On each side of a classroom robot a round ear hides the slot where its case latches. You design the ear's outer ring and floor. Measure from the flat side wall, z outward, on the ear's axis.

The slot's farthest corner lies 12.5 mm from the axis. The nearest brick-pin hole begins at 15.2 mm and must stay free.

A coloured disc, 21 mm across and 1.2 mm thick, lies in your part with its outer face at z 3.9. Its 4 mm peg runs down the axis into the wall and holds everything. The disc has three openings round a triangle, centred 6 mm out, 2.24 mm wide and 9.6 (inner edge) to 11.8 mm (outer edge) long. Your part's own colour should fill them.

Children will pick at the edge. We need 40,000 a year.

The ring has to reach past 12.5 mm and stop before 15.2 mm, so its foot is 27 mm across: 1 mm over the slot and 1.7 mm short of the pin hole. The side curves in to a 23.2 mm crest at z 3.4, which leaves little for a fingernail.

I mould it in ABS with a straight pull. The disc lies in a recess with 0.15 mm of play all round, on a floor at z 2.7. The floor is only 1.1 mm thick and hollow beneath, to keep the walls even; a collar round the 4.2 mm bore stands on the wall and backs it up where the peg pulls.

Three bars, 2 mm wide, rise 1.1 mm through the disc's openings and end 0.1 mm below its face. Each bar has three 1 mm holes.

CAD program (build123d, mm):

```python
"""Ear cap."""

from build123d import *

EAR_D = 27
EAR_H = 3.4
EAR_CREST_D = 23.2
EAR_SEAT_Z = 2.7
EAR_FLOOR = 1.1
BAR_R = 6
BAR_W = 2
BAR_LENGTHS = (9.4, 11.6)
BAR_HOLE_D = 1
BAR_HOLE_PITCH = 3.5
DISC_D = 21
DISC_T = 1.2
PEG_D = 4  # the disc's peg passes through cap and shell
PEG_PLAY = 0.2


def ear_bars(play=0):
    """Three bars round a triangle."""
    short, long, half = BAR_LENGTHS[0] / 2 + play, BAR_LENGTHS[1] / 2 + play, BAR_W / 2 + play
    with BuildSketch() as bars:
        with PolarLocations(BAR_R, 3, start_angle=-90):
            Polygon((-half, -short), (half, -long), (half, long), (-half, short), align=None)
    return bars.sketch


EAR_UNDER = EAR_SEAT_Z - EAR_FLOOR

foot, crest, seat = EAR_D / 2, EAR_CREST_D / 2, DISC_D / 2 + 0.15
bore = (PEG_D + PEG_PLAY) / 2
with BuildPart() as cap:
    with BuildSketch(Plane.XZ):
        with BuildLine():
            RadiusArc((foot, 0), (crest, EAR_H), -4.5)
            Polyline((crest, EAR_H), (crest - 0.5, EAR_H), (seat, EAR_SEAT_Z), (bore + 0.3, EAR_SEAT_Z), (bore, EAR_SEAT_Z - 0.3), (bore, 0),
                     (bore + 1.2, 0), (bore + 1.3, EAR_UNDER), (crest - 0.3, EAR_UNDER), (foot - 1.4, 0), (foot, 0))
        make_face()
    revolve(axis=Axis.Z)
    with BuildSketch(Plane.XY.offset(EAR_SEAT_Z)):
        add(ear_bars())
    extrude(amount=DISC_T - 0.1)
    with BuildSketch():
        with PolarLocations(BAR_R, 3, start_angle=-90):
            with GridLocations(0, BAR_HOLE_PITCH, 1, 3):
                Circle(BAR_HOLE_D / 2)
    extrude(amount=2 * EAR_H, mode=Mode.SUBTRACT)

result = cap.part
```
